- Visible front edge of the board on which a bookcase stands.
- The board is veneered plywood, 860 long and 15 thick. The new edge is flush with its top and underside.
- The bookcase's uprights stand on the board, with their front faces in line with the plywood's edge.
- The whole lies on a desk top, which stays flat for 19 mm in front of the plywood's edge before its own moulding curves away.
- Similar edges run along both sides of the board and meet this one at square corners.
- It carries no load, but is dusted and knocked.
- Polished red-brown wood; 150 a year.

The plywood's layers must not show, and a rounded edge cut into them would. So I glue on a strip of mahogany, 15 high to match the board.

It stands out 8 mm. That makes a small ledge in front of the uprights, so the bookcase visibly sits on something, and it leaves 11 mm of flat desk top in front.

The upper front edge is rounded to 6 mm. The curve ends 2 mm before the glue line, so it stays in solid wood, and the joint can be sanded flush without touching the moulding. Below the curve, 9 mm of upright face runs straight down to the desk top.

The ends are mitred at 45° to meet the side strips without end grain: 860 mm long at the plywood, 876 at the front.

The part in CadQuery (millimetres):

```python
"""Base lipping front."""

import cadquery as cq

NOSE_R = 6
STILE_W = 42
BOOK_HALF = 430
BASE_T = 15
BASE_OVER = 8


def base_section(plane):
    return (
        plane.moveTo(0, 0)
        .lineTo(0, -BASE_T)
        .lineTo(-BASE_OVER, -BASE_T)
        .lineTo(-BASE_OVER, -NOSE_R)
        .tangentArcPoint((NOSE_R - BASE_OVER, 0), relative=False)
        .close()
    )


start = -BOOK_HALF
end = BOOK_HALF

# plan of the lipping, mitred at both ends
mitred = (
    cq.Workplane("XY")
    .polyline(
        [
            (start, 0),
            (start - BASE_OVER, -BASE_OVER),
            (end + BASE_OVER, -BASE_OVER),
            (end, 0),
        ]
    )
    .close()
    .extrude(-BASE_T)
)

result = (
    base_section(cq.Workplane("YZ", origin=(start - STILE_W, 0, 0)))
    .extrude(end - start + 2 * STILE_W)
    .intersect(mitred)
)
```
